We need the underside shell of a mapping drone's 650 mm wide centre body, 60 a year. Datum: x aft from the root leading edge, y from the centre line toward the right tip.

The belly is flat, 27 mm under the chord plane. It rounds up to the leading edge and rises over the last 135 to 150 mm to the trailing edge. The chord is 634 mm at the centre and 547 mm at y = ±325, where the leading edge is at x = 39.

These come through it:
- equipment covers: x 50 to 297, y ±74
- parachute rim: x 342 to 470, y -193 to 211
- release housing: x 303.5 to 333.5, y -78 to 9
- battery hatches: 232 x 231, centred at (192, ±203.5)
- rear covers: 72 x 61, at (393, ±262)
- lugs: 36 x 4, at x = 150 and 205, y = ±80
- nose spigot: 34 mm across, at the leading edge
- antenna: 22 mm across, at y = -292, aft of x = 582

Frames are bonded behind the openings. The shell is bonded to the frame at 45 C with elastic polyurethane, so that it lies taut in service. Service is -20 to 40 C, with rain.

The shell gives the air a smooth surface and closes the frame. The hatches' own frames carry their loads, so it can be thin. I form it from ASA sheet, which stands sun and rain, and paint it. One form serves 60 a year, and the shape draws freely because the belly is flat and both ends are open.

The finished wall is 0.8 mm. All openings are routed afterwards in one set-up, so covers and holes share a datum. Those for covers and housings are 0.3 mm larger all round, with corners that follow the cover's 6 mm radius. The lug slots are 41 x 4.6 mm, so that the shell passes over the plates.

The narrowest strip, between the equipment opening and a lug slot, is only 3.4 mm wide. It relies on the frame bonded behind it. The shell stops 0.15 mm short of the wing joint at each side, so that the panels close on the ribs and not on the skin.

All these sizes must hold at 45 C, when the shell is bonded. ASA grows by about 0.095 mm per metre and kelvin, so a shell routed to them at 20 C would by then be 0.65 x 25 x 0.095 = 1.5 mm too wide. Each side would stand 0.6 mm past the joint, and the outer openings would shift by more than their 0.3 mm gap. At 20 C the router's path must therefore be scaled to 99.76%.

The model, in CadQuery:

```python
"""Centre lower skin."""

import math
import cadquery as cq

SIDES = (-1, 1)
JOINT, TIP = 325, 1785
BELLY = 27  # depth of the flat underside
OUTER_BELLY = 7
PLAN = [
    (0, 0, 634, 58, BELLY, 150),
    (100, 3, 632, 58, BELLY, 150),
    (200, 14, 619, 56, BELLY, 146),
    (JOINT, 39, 586, 52, BELLY, 135),
    (400, 57, 562, 47.5, 24, 128),
    (500, 84, 520, 39.5, 19, 114),
    (600, 116, 480, 31.5, 14, 98),
    (700, 150, 455, 26, 10.5, 84),
    (800, 185, 448, 23.5, 8.3, 75),
    (875, 211, 454, 22.3, 7.3, 71),
    (950, 237, 470, 21.5, OUTER_BELLY, 70),
    (TIP, 525, 702, 14.5, OUTER_BELLY, 70),
]
CHIN = 0.07  # share of the chord over which the underside rounds into the belly
SKIN = 0.8
SEAM = 0.09  # half the bond line between upper and lower skin
TAIL_T = 0.84  # upright thickness of the lower skin where it ends
JOINT_GAP = 0.15  # each skin stops this short of the wing joint
CENTRE_BAYS = 26  # lofted sections
TRIM_R = 2  # inside corners that the trimming cutter leaves
THICK_PLY = 4
WALL_Y = 84
JOINER_X = 316
HATCH_GAP = 0.3
HATCH_R = 6
ACCESS_COVER = (61, 72)
REAR_BAY = (393, 262)
BATTERY_AT = (192, 203.5)
BATTERY_HATCH = (232, 231)
BAY_HALF_HATCH = 74
CONTROLLER_OPEN = (55, 93)
PAYLOAD_OPEN = (202, 292)
BAY_LEDGE = 5
LAUNCH_X = 205
LAUNCH_W = 36
LAUNCH_T = 4
BRIDLE_X = 150
LAUNCH_Y = WALL_Y - THICK_PLY / 2 - LAUNCH_T / 2
RELEASE_X = (-12.5, 17.5)
RELEASE_Y = (-78, 9)
TUB_X = 406
TUB_LAND, TUB_LAND_Y = 128, (-193, 211)
DUCT_W, DUCT_X = 40, 14  # the nose tube's spigot passes the leading edge here
STUB_Y = -292
STUB_D = 22
STUB_X = (582, 616)
STALK_D = 4
CUT = 80  # the trimming cuts run so far above and below the chord plane


def sin(degrees):
    return math.sin(math.radians(degrees))


def cos(degrees):
    return math.cos(math.radians(degrees))


def steps(start, end, count):
    return [start + (end - start) * k / count for k in range(count + 1)]


def mid(pair):
    return (pair[0] + pair[1]) / 2


def span(pair):
    return pair[1] - pair[0]


def faired(rows, at):
    """The other columns of a table at any value of its first, on curves that never overshoot the rows."""
    last = len(rows) - 2
    k = max(min(sum(row[0] <= at for row in rows) - 1, last), 0)
    length = rows[k + 1][0] - rows[k][0]
    t = (at - rows[k][0]) / length

    def rate(i, j):
        return (rows[i + 1][j] - rows[i][j]) / (rows[i + 1][0] - rows[i][0])

    def slope(i, j):
        if i == 0:
            return 0
        if i >= last:
            return rate(last, j)
        a, b = rate(i - 1, j), rate(i, j)
        return 2 * a * b / (a + b) if a * b > 0 else 0

    return [(1 + 2 * t) * (1 - t) ** 2 * rows[k][j] + t * (1 - t) ** 2 * length * slope(k, j) + t * t * (3 - 2 * t) * rows[k + 1][j] + t * t * (t - 1) * length * slope(k + 1, j)
            for j in range(1, len(rows[0]))]


def station(y):
    """Leading edge, trailing edge, crest, belly and tail length."""
    return faired(PLAN, abs(y))


def contour(y, u):
    """x and depth below the chord plane. u runs from 0 to 3, over chin, belly and tail."""
    lead, trail, _, belly, tail = station(y)
    chord = trail - lead
    if u < 1:
        return lead + CHIN * chord * (1 - cos(90 * u)), SEAM + (belly - SEAM) * sin(90 * u)
    if u < 2:
        return lead + CHIN * chord + (chord * (1 - CHIN) - tail) * (u - 1), belly
    t = u - 2
    return trail - tail * (1 - t), belly - (belly - TAIL_T - SEAM) * (1.5 * t * t - 0.5 * t**3)


def surface(y, u, inset=0):
    """x and z of a point that lies so far under the outer surface."""
    (x, h), (xa, ha), (xb, hb) = (contour(y, u + step) for step in (0, -1e-5, 1e-5))
    run = math.hypot(xb - xa, hb - ha)
    return x + inset * (hb - ha) / run, -(h - inset * (xb - xa) / run)


def surface_edges(y, inset, overrun=0):
    """The aerofoil's curves from the leading edge aft; overrun carries them on past the trailing edge."""
    def curve(start, end, shares):
        points = [surface(y, start + (end - start) * share, inset) for share in shares]
        return cq.Edge.makeSpline([cq.Vector(x, y, z) for x, z in points], parameters=shares)

    chin, tail = curve(0, 1, steps(0, 1, 10)), curve(2, 3 + overrun / station(y)[4], steps(0, 1, 6))
    return [chin, cq.Edge.makeLine(chin.endPoint(), tail.startPoint()), tail]


def band(outer, inner):
    """A closed wire from two runs of curves."""
    return cq.Wire.assembleEdges([
        *outer,
        cq.Edge.makeLine(outer[-1].endPoint(), inner[-1].endPoint()),
        *inner[::-1],
        cq.Edge.makeLine(inner[0].startPoint(), outer[0].startPoint()),
    ])


CENTRE_STATIONS = steps(-JOINT + JOINT_GAP, JOINT - JOINT_GAP, CENTRE_BAYS)


def skin():
    """The untrimmed lower skin of the centre body."""
    def section(y):
        square_end = station(y)[1] - surface(y, 3, SKIN)[0]  # the trailing edge is trimmed upright
        return band(surface_edges(y, 0), surface_edges(y, SKIN, square_end))

    return cq.Solid.makeLoft([section(y) for y in CENTRE_STATIONS])


def rounded_cutter(at, width, length, radius):
    return cq.Workplane("XY", origin=(*at, 0)).box(width, length, 2 * CUT).edges("|Z").fillet(radius)


def cut_out(at, width, length):
    """The opening for a hatch of that size."""
    return rounded_cutter(at, width + 2 * HATCH_GAP, length + 2 * HATCH_GAP, HATCH_R + HATCH_GAP)


def centre_trim():
    """All that is routed out of the centre skin."""
    bay = (CONTROLLER_OPEN[0] - BAY_LEDGE, PAYLOAD_OPEN[1] + BAY_LEDGE)
    openings = [((mid(bay), 0), span(bay), 2 * BAY_HALF_HATCH), ((TUB_X, mid(TUB_LAND_Y)), TUB_LAND, span(TUB_LAND_Y)),
                ((JOINER_X + mid(RELEASE_X), mid(RELEASE_Y)), span(RELEASE_X), span(RELEASE_Y))]
    for side in SIDES:
        openings += [((BATTERY_AT[0], side * BATTERY_AT[1]), *BATTERY_HATCH), ((REAR_BAY[0], side * REAR_BAY[1]), *ACCESS_COVER[::-1])]

    trim = (
        cq.Workplane("XY")
        .pushPoints([(x, side * LAUNCH_Y) for side in SIDES for x in (LAUNCH_X, BRIDLE_X)])
        .slot2D(LAUNCH_W + LAUNCH_T + 1, LAUNCH_T + 2 * HATCH_GAP)
        .extrude(CUT, both=True)
        .union(rounded_cutter((0, 0), 2 * DUCT_X, DUCT_W, 3 * TRIM_R))
        .union(rounded_cutter((STUB_X[1] - HATCH_GAP, STUB_Y), 2 * span(STUB_X), STUB_D + 2 * HATCH_GAP, (STUB_D - STALK_D) / 2 - 0.5))
    )
    for at, width, length in openings:
        trim = trim.union(cut_out(at, width, length))
    return trim


result = cq.Workplane(obj=skin()).cut(centre_trim())
```
